Please draw the floor of a spacecraft's battery case. The whole battery weighs 2.5 kg and sees 15 g in any direction.

Datum is the case's centre. Four pillars stand on the floor at x ±52, y ±52. Their ends are 8 mm in diameter, with an M4 thread, and they carry the cells. Four loose wall plates, 4 mm thick, enclose a space 117 mm square and have to be located at their lower edges; each wall laps the end of the next.

The floor is held down by four M5 cap screws at x ±74, y ±45, standing on 12 mm round spacers that lift it 3 mm off the frame. Nothing may project into that 3 mm gap. An insulating film, 116 mm square, is bonded on top between the walls, so that area has to be flat. One a year.

All of the battery's 368 N passes through this plate, from the pillars out to the four feet. I mill it from aluminium 6061, 6 mm thick and 164 × 132 mm, so that it extends past the walls in x and gives the M5 heads a seat outside them.

The walls stand in a groove 2 mm deep and 4.3 mm wide, which leaves 0.15 mm on each face. A cutter leaves round inside corners, so a 3.2 mm relief at each corner lets the square wall ends in.

The groove is the weakest line, with 4 mm left under it. If each foot takes 92 N, 16 mm from the groove's inner edge, and 60 mm of width works with it, the stress is about 9 MPa.

The pillars' M4 screws come from below and are countersunk, so nothing enters the gap. Their heads end 1.9 mm inside the groove's line.

CAD program (CadQuery, mm):

```python
"""Battery base."""

import cadquery as cq

CLEARANCE = {3: 3.4, 4: 4.5, 5: 5.5, 6: 6.6, 8: 8.5}
SINK = 2.24  # ISO 10642: the head's diameter over the thread's
PILLAR_AT = 52
CASE = 132
CASE_EARS = 164
CASE_RADIUS = 4
CASE_BASE_T = 6
CASE_INSIDE, CASE_WALL, GROOVE_DEPTH, GROOVE_PLAY, GROOVE_RELIEF = 117, 4, 2, 0.15, 3.2
CASE_FEET = (74, 45)


def four(x, y):
    return [(-x, -y), (x, -y), (x, y), (-x, y)]


PILLARS = four(PILLAR_AT, PILLAR_AT)

inner, outer = CASE_INSIDE - 2 * GROOVE_PLAY, CASE_INSIDE + 2 * (CASE_WALL + GROOVE_PLAY)

result = (
    cq.Workplane("XY")
    .box(CASE_EARS, CASE, CASE_BASE_T, centered=(True, True, False))
    .edges("|Z")
    .fillet(CASE_RADIUS)
    .faces(">Z")
    .workplane(origin=(0, 0, 0))
    .rect(outer, outer)
    .rect(inner, inner)
    .cutBlind(-GROOVE_DEPTH)
    .rarray(outer - 1, outer - 1, 2, 2)
    .circle(GROOVE_RELIEF / 2)
    .cutBlind(-GROOVE_DEPTH)
    .pushPoints(four(*CASE_FEET))
    .hole(CLEARANCE[5])
    .faces("<Z")
    .workplane(origin=(0, 0, 0))
    .pushPoints(PILLARS)
    .cskHole(CLEARANCE[4], SINK * 4, 90)
)
```
